The front axle passes through a tunnel in the frame, and above that tunnel the side plates are only 35 mm high. When the wheels hit a kerb, the wall ahead of the tunnel is forced down and the frame would fold there. Two stiffeners per machine, 40 a year, must prevent it.

Datum: the rear face of the wall behind the tunnel, at the floor plate's top. That wall rises 218 mm. On its top lies a level 10 mm plate that runs 225 mm forward. The tunnel lies between 60 and 165 mm forward, under that plate. In a kerb strike each stiffener carries 15.4 kN downward at 223 mm forward.

You have 170 mm of height above the level plate, and 150 mm of floor behind the wall. All neighbours are weldable steel.

The rib is a hook-shaped plate of 10 mm S355, laser-cut in one piece. It lies along the level plate, turns down behind the wall and stands on the floor, so the bending moment passes round the corner without a joint.

Over the tunnel's rear edge it is 105 mm high. The moment there is 15.4 kN × 162 mm = 2.5 kN m, and 2.5 × 10⁶ / (10 × 105² / 6) = 136 MPa, counting the rib alone. The 35 mm strip of side plate by itself would be far beyond yield.

Forward of that the moment falls, so the top edge slopes down to 30 mm at the front end. At the tunnel's front edge about 62 mm are left, with about 140 MPa. Behind the wall the rib is 105 mm deep at the top and 40 mm at the foot. The outer corners are rounded by 15 to 80 mm.

The model, in OpenSCAD:

```openscad
// Bridge rib, in side view: x points forward from the rear axle, y up from the ground.
//
// The brief's datum lies at x = 1602.5, y = 822.

$fn = 180;

WHEELBASE = 1715;
FRAME_T = 10;
CHIN_Z = 817;
DECK_Z = 1050;

function unit(v) = v / norm(v);

// The points of an arc of radius r that rounds the corner at here.
function rounded(before, here, after, r) =
    let (
        back = unit(before - here),
        on = unit(after - here),
        half = acos(back * on) / 2,
        centre = here + unit(back + on) * r / sin(half),
        start = here + back * r / tan(half) - centre,
        from = atan2(start.y, start.x),
        sweep = sign(cross(on, back)) * (180 - 2 * half),
        steps = ceil($fn * abs(sweep) / 360)
    )
    [for (i = [0 : steps])
        let (a = from + sweep * i / steps)
        centre + r * [cos(a), sin(a)]];

// The face inside points [u, v] or [u, v, corner radius].
module outline(points) {
    n = len(points);
    spots = [for (p = points) [p[0], p[1]]];
    polygon([
        for (k = [0 : n - 1])
            each len(points[k]) > 2
                ? rounded(spots[(k + n - 1) % n], spots[k], spots[(k + 1) % n], points[k][2])
                : [spots[k]]
    ]);
}

WALL_T = 12;  // the walls behind and ahead of the tunnel
BEAM_HALF = 95;
BUSH_FLANGE = 5;
BEAM_ROOM = BEAM_HALF + BUSH_FLANGE + 0.5;  // from the front axle's middle to each of those walls

rear = WHEELBASE - BEAM_ROOM - WALL_T;
front = WHEELBASE + BEAM_ROOM + WALL_T;
top = DECK_Z + 105;
foot = CHIN_Z + 5;

module rib() {
    linear_extrude(height = FRAME_T)
        outline([
            [rear, foot],
            [rear, DECK_Z],
            [front, DECK_Z],
            [front, DECK_Z + 30, 15],
            [WHEELBASE - 30, top, 60],
            [rear - 105, top, 80],
            [rear - 105, DECK_Z - 40, 60],
            [rear - 40, foot]
        ]);
}

rib();
```
